Under the nose of a small tracked robot, a floor ties the two upright side plates together and carries the user's light items.

- The side plates' inner faces are 132 mm apart.
- Each has two holes for M3 screws, 4 and 30 mm behind the first road axle and 7.5 mm above the floor's underside.
- The screws go in from outside, when nobody can hold a nut inside.
- In a turn each track may push its side plate sideways with up to 22 N.
- At floor level the side plates' front edge is 22 mm ahead of the first road axle; stay behind it.
- Users hold their items down with ties 2.5 mm wide.
- Dusty indoor use; 2,000 a year.

A shallow channel answers this: a flat panel with both ends bent up against the side plates. It is 2 mm aluminium 5052-H32, laser cut and bent, 132 mm over its flanges.

The flanges are 12.5 mm high and take self-clinching M3 nuts, since no spanner gets inside. The screws sit low, so the edge of each 4.2 mm nut hole is only 1.4 mm from the bend. Cut in the flat, it would be pulled out of round, so these four holes are drilled in a jig after bending.

The panel runs from 14 mm ahead of the axle to 48 mm behind it. Its corners are clipped beyond the flanges, so each bend ends at a free edge. Four slots, 47 x 3 mm, pass the ties. There are also two 12 mm holes.

CAD program (CadQuery, mm):

```python
"""Floor."""

import math

import cadquery as cq

SHEET = 2
BEND_R = 2
INNER = 66  # centre line to the inner face of a side plate
FLAT = INNER - SHEET - BEND_R  # half the flat width of the panel, between its bends
CLINCH_HOLE = 4.2
SLOT_W = 3
FLOOR_FRONT, FLOOR_REAR, FLOOR_CORNER = -14, 48, 5
FLOOR_FLANGE, FLOOR_FLANGE_H, FLOOR_RAKE = (-8, 42), 12.5, 7
FLOOR_SCREWS, FLOOR_SCREW_RISE = (4, 30), 7.5
FLOOR_SLOTS = [(x, y, 47) for x in (-28.5, 28.5) for y in (-5, 37)]
FLOOR_HOLE_X, FLOOR_HOLE_Y, FLOOR_HOLE_D = 50, 16, 12
FLANGE_R = 2


def cut_slots(plate, slots, width=SLOT_W):
    """Cuts slots (x, y, length) along x out of the plate."""
    for x, y, length in slots:
        plate = plate.cut(cq.Workplane("XY").center(x, y).slot2D(length, width).extrude(SHEET))
    return plate


def cross_bend(span):
    """The right-angle bend between the panel and its flange, along the span."""
    rise = SHEET + BEND_R
    s = math.sqrt(0.5)
    return (
        cq.Workplane("XZ", origin=(0, span[0], 0))
        .moveTo(FLAT, 0)
        .threePointArc((FLAT + rise * s, rise - rise * s), (INNER, rise))
        .lineTo(INNER - SHEET, rise)
        .threePointArc((FLAT + BEND_R * s, rise - BEND_R * s), (FLAT, SHEET))
        .close()
        .extrude(-(span[1] - span[0]))
    )


def cross_flange(span, height, screws, drop, rake=0):
    """A cross plate's flange: local x from the end of its bend; height and drop count from the plate's outer face."""
    reach = height - SHEET - BEND_R
    plane = cq.Plane(origin=(INNER, 0, SHEET + BEND_R), xDir=(0, 0, 1), normal=(-1, 0, 0))
    flange = (
        cq.Workplane(plane)
        .polyline([(0, span[0]), (reach, span[0] + rake), (reach, span[1]), (0, span[1])])
        .close()
        .extrude(SHEET)
        .edges("|X")
        .edges(">Z")
        .fillet(FLANGE_R)
    )
    holes = (
        cq.Workplane(plane)
        .pushPoints([(drop - SHEET - BEND_R, y) for y in screws])
        .circle(CLINCH_HOLE / 2)
        .extrude(SHEET)
    )
    return flange.cut(holes)


def clipped_panel(front, rear, span, corner):
    """The panel: full width along the flanges, with clipped corners beyond them."""
    half = [(FLAT - corner, front), (FLAT, span[0]), (FLAT, span[1]), (FLAT - corner, rear)]
    return (
        cq.Workplane("XY")
        .polyline(half + [(-x, y) for x, y in half[::-1]])
        .close()
        .extrude(SHEET)
        .edges("|Z")
        .edges("<Y or >Y")
        .fillet(corner)
    )


panel = cut_slots(clipped_panel(FLOOR_FRONT, FLOOR_REAR, FLOOR_FLANGE, FLOOR_CORNER), FLOOR_SLOTS)
panel = panel.cut(
    cq.Workplane("XY")
    .pushPoints([(-FLOOR_HOLE_X, FLOOR_HOLE_Y), (FLOOR_HOLE_X, FLOOR_HOLE_Y)])
    .circle(FLOOR_HOLE_D / 2)
    .extrude(SHEET)
)

side = cross_bend(FLOOR_FLANGE).union(
    cross_flange(FLOOR_FLANGE, FLOOR_FLANGE_H, FLOOR_SCREWS, FLOOR_SCREW_RISE, FLOOR_RAKE)
)

result = panel.union(side).union(side.mirror("YZ"))
```
